You're designing the tip of a hot-melt gun. The heated brass head ends in a flat face, our zero, with an M12 x 1 thread 13 mm deep behind it and an 8 mm melt passage. The tip must reach 34 mm ahead of that face, where it presses on the mould with 480 N.

A 4 mm needle runs down the middle. Near its end it tapers to 2.8 mm, and from there its point is a 118 degree cone whose apex would lie at 33 mm when shut. It backs off by 3 mm to open. It has to shut off the melt in your part, as near the mould as possible. The melt is polyamide at up to 230 °C and 20 bar, flowing at about 2 cm³/s. There is no heater ahead of the head, and the melt mustn't freeze at the tip. Users change the tip with a spanner. 40 a year plus spares.

With no heater of its own, the nozzle lives on heat from the head, so conductivity picks the material. Brass carries several times more heat than stainless steel, and it cuts cleanly from hexagon bar. It is nickel plated.

The 14 mm hexagon stays for the first 9 mm as spanner flats. Ahead of it the outside is 10 mm, narrowing to 5 mm at the tip. The flat ring round the orifice has 16.5 mm², so 480 N presses on the mould with 29 MPa.

A 6 mm bore leaves 1 mm of melt all round the needle. The drill's own 118 degree cone is the seat, so it needs no extra tool and matches the needle. From there a 2 mm orifice runs only 1.6 mm to the front, and that is all the melt left outside the shut-off.

The model, in FreeCAD:

```python
"""Nozzle. Of plated brass, which carries the head's heat to the tip; the needle shuts just behind the orifice."""

import math
import FreeCAD as App
import Part
from FreeCAD import Vector

NOZZLE_L, NOZZLE_HEX, NOZZLE_THREAD, NOZZLE_BORE, ORIFICE, SEAT = 34, 14, 11, 6, 2, 1


def hexagon(flats):
    return [(flats / math.sqrt(3) * math.cos(k * math.pi / 3), flats / math.sqrt(3) * math.sin(k * math.pi / 3)) for k in range(6)]


def prism(points, length):
    spots = [Vector(x, y, 0) for x, y in points]
    return Part.Face(Part.makePolygon(spots + spots[:1])).extrude(Vector(0, 0, length))


def turned(profile):
    """Revolves (radius, station) about Z."""
    spots = [Vector(r, 0, z) for r, z in profile]
    return Part.Face(Part.makePolygon(spots + spots[:1])).revolve(Vector(0, 0, 0), Vector(0, 0, 1), 360)


SEAT_SLOPE = math.tan(math.radians(31))  # the cone of a 118 degree drill
SEAT_Z = NOZZLE_L - SEAT
NOZZLE_FRONT = [(2.5, NOZZLE_L), (5, NOZZLE_L - 3), (5, 9)]
NOZZLE_REAR = [(5.3, -NOZZLE_THREAD), (6, 0.7 - NOZZLE_THREAD), (6, -2), (5.3, -2), (5.3, 0)]
NOZZLE_IN = [(ORIFICE / 2, NOZZLE_L), (ORIFICE / 2, SEAT_Z - SEAT_SLOPE * ORIFICE / 2), (NOZZLE_BORE / 2, SEAT_Z - SEAT_SLOPE * NOZZLE_BORE / 2), (NOZZLE_BORE / 2, -NOZZLE_THREAD)]

nozzle = prism(hexagon(NOZZLE_HEX), NOZZLE_FRONT[-1][1])
nozzle = nozzle.fuse(turned([(0, NOZZLE_L), *NOZZLE_FRONT, *NOZZLE_REAR[::-1], (0, -NOZZLE_THREAD)])).removeSplitter()
nozzle = nozzle.cut(turned([(0, NOZZLE_L), *NOZZLE_IN, (0, -NOZZLE_THREAD)])).removeSplitter()

result = nozzle
Part.show(result)
```
